Please design the floor of a 160 x 200 mm housing that holds 800 V parts in front and water joints at the rear. A leak should run out at the rear, not forward.

Positions are from the plate's centre, y toward the rear. Four corner posts, 17 x 20 mm with a 12 mm outer radius, have M5 threads at (±70.5, ±89); their button-head screws are 9.5 mm wide and 2.75 mm high. A partition crosses from y 29 to 33. The rear wall stands on the floor from y 87 to 91, x ±65.75. A 2.5 mm wire must not pass under it while it rests there. An M4 earth screw enters 6.7 mm from inside at (-62, 62).

Off the bench, the unit stands on this plate. It is lifted by hand, so keep it below 1 kg. Yearly need: 60.

Water decides the inside face. A sump 110 mm wide and 2 mm deep runs from y 24 out through the rear edge. It starts 5 mm ahead of the partition, so water that creeps under the partition still meets a step. At the rear wall it leaves a 2 mm outlet, too low for the 2.5 mm wire, and the wall still rests on 10.75 mm of floor at each end.

The plate is milled from 10 mm 6061-T6 and anodised. It weighs about 0.8 kg; steel would weigh well over 2. Ten millimetres also keep the M4 earth thread blind, beside the sump and not in it. The anodising is masked at that point for contact.

The post screws sit in 4 mm counterbores from below, so their heads end 1.25 mm inside the face and the unit stands flat. The corners have the posts' 12 mm radius.

The model, in CadQuery:

```python
"""Bottom plate."""

import cadquery as cq

G18 = 9.73  # G1/8 pipe thread, ISO 228
PITCH = {1.6: 0.35, 3: 0.5, 4: 0.7, 5: 0.8, 6: 1, G18: 0.907}
TAP_DRILL = {1.6: 1.25, 3: 2.5, 4: 3.3, 5: 4.2, 6: 5, G18: 8.8}
CLEAR = {1.6: 1.8, 3: 3.2, 4: 4.5, 5: 5.5, 6: 6.6}


def corners(x, y, about=(0, 0)):
    return [(about[0] + i * x, about[1] + j * y) for i, j in ((-1, -1), (1, -1), (1, 1), (-1, 1))]


WIDTH = 160
BASE_L = 200
PLATE_T = 10
BASE_R = 12
EDGE = 0.4
COVER_X, COVER_Y, COVER_BORE, COVER_SINK = 70.5, 89, 10.5, 4
COVER_SCREWS = corners(COVER_X, COVER_Y)
BLIND = 7.8  # thread depth inside the plates
EARTH_BASE = (-62, 62)
SUMP_W, SUMP_Y, SUMP_DEPTH, SUMP_R = 110, 24, 2, 10


def tapped(plane, d, depth):
    """Cut a blind tapped hole from the workplane downward, and return the part with it."""
    return plane.cboreHole(TAP_DRILL[d], d, depth, depth + 1.6 * PITCH[d])


plate = (
    cq.Workplane("XY")
    .box(WIDTH, BASE_L, PLATE_T, centered=(True, True, False))
    .edges("|Z")
    .fillet(BASE_R)
    .faces("|Z")
    .edges()
    .chamfer(EDGE)
    .faces("<Z")
    .workplane(origin=(0, 0, 0))
    .pushPoints(COVER_SCREWS)
    .cboreHole(CLEAR[5], COVER_BORE, COVER_SINK)
)
plate = tapped(plate.faces(">Z").workplane(origin=(0, 0, 0)).moveTo(*EARTH_BASE), 4, BLIND)

sump = (
    cq.Workplane("XY")
    .box(SUMP_W, BASE_L, SUMP_DEPTH, centered=(True, False, False))
    .edges("|Z")
    .fillet(SUMP_R)
    .translate((0, SUMP_Y, PLATE_T - SUMP_DEPTH))
)

result = plate.cut(sump)
```
